A press lever ends in a soft D-shaped hand grip that needs a stiff skeleton inside. The grip is 112 mm wide and 22 mm thick, with four finger hollows along its bar. Its edges are rounded to a radius of 10.5 mm, inside the D as well as outside. Measured along the lever from its root pin, it ends at 211 mm, and the hand pulls at 196 mm. The skeleton joins a round steel stem, 16 mm in diameter, that ends at 113 mm. The pull is up to 200 N, square to the D's flat side, 40 times a day. The soft plastic is moulded round skeleton and stem together and must cover the skeleton everywhere. Quantity: 1,000 a year.

The hand's pull bends the D out of its plane, so thickness counts most. I use a flat steel loop 12 mm thick, which leaves 5 mm of plastic on each face of the 22 mm grip.

The loop follows the grip's outline, 4 mm inside it all round, finger hollows included. So the plastic is 4 mm thick at the loop's sides. Over the loop's square corners the grip's rounding thins it to 10.5 - √(6.5² + 5.5²) = 2 mm: the steel stays covered, but the wall is not even and won't cool quite evenly. The closed loop keeps the plastic from pulling off.

The neck at the stem is the most loaded place: 200 N x 83 mm = 16.6 N m. It is about 18 mm wide there, which gives 38 MPa. Beyond it the load divides between two side bars, each about 14 mm wide.

S235 plate welds to the stem and needs no more strength than this. The loop is laser-cut in one pass, with no bending and no holes.

The part in FreeCAD (millimetres):

```python
"""Grip core."""

import math

import FreeCAD as App
import Part
from FreeCAD import Vector

STEM_END = 113
GRIP_T, GRIP_START, GRIP_NECK, GRIP_SHOULDER, GRIP_END, GRIP_HALF = 22, 75, 114, 139, 211, 56
GRIP_BAR, FINGER_PITCH, CORE_T, GRIP_SKIN = 29, 17, 12, 4


def rounded(*corners):
    """A closed outline through corners (x, y, radius); the radius may be left off."""
    points = [Vector(c[0], c[1], 0) for c in corners]
    bends = []
    for i, c in enumerate(corners):
        corner = points[i]
        if len(c) > 2:
            back = (points[i - 1] - corner).normalize()
            ahead = (points[(i + 1) % len(points)] - corner).normalize()
            middle = (back + ahead).normalize()
            angle = back.getAngle(ahead) / 2
            start = corner + back * (c[2] / math.tan(angle))
            end = corner + ahead * (c[2] / math.tan(angle))
            top = corner + middle * (c[2] / math.sin(angle) - c[2])
            bends.append((start, [Part.Arc(start, top, end).toShape()], end))
        else:
            bends.append((corner, [], corner))
    edges = []
    for i, (start, arc, end) in enumerate(bends):
        edges.append(Part.LineSegment(bends[i - 1][2], start).toShape())
        edges.extend(arc)
    return Part.Face(Part.Wire(edges))


def both_sides(corners):
    """Corners on the +y side, followed by their mirror images."""
    return corners + [(x, -y, *r) for x, y, *r in reversed(corners) if y]


def extrude_both(face, d):
    """The face extruded by d to each side of the XY plane."""
    return face.translated(Vector(0, 0, -d)).extrude(Vector(0, 0, 2 * d))


# a D with four finger hollows
half, bar, inner = GRIP_T / 2, GRIP_END - GRIP_BAR, GRIP_HALF - GRIP_T
fingers = [(bar + 2.5, inner, 6), (bar - 3, FINGER_PITCH, 11), (bar + 2.5, FINGER_PITCH / 2, 2), (bar - 3, 0, 11)]
outline = rounded(*both_sides([(GRIP_START, half), (GRIP_NECK, half, 18), (GRIP_SHOULDER, GRIP_HALF, 35), (GRIP_END, GRIP_HALF, 24)]))
opening = rounded(*both_sides([(GRIP_SHOULDER - 1, 10, 10), (GRIP_SHOULDER + 13, inner, 13), *fingers]))

# steel loop inside the grip
core = extrude_both(outline.makeOffset2D(-GRIP_SKIN), CORE_T / 2)
core = core.cut(extrude_both(opening.makeOffset2D(GRIP_SKIN), CORE_T))
core = core.common(
    Part.makeBox(GRIP_END - STEM_END, 2 * GRIP_HALF, 2 * CORE_T, Vector(STEM_END, -GRIP_HALF, -CORE_T))
)

result = core
Part.show(result)
```
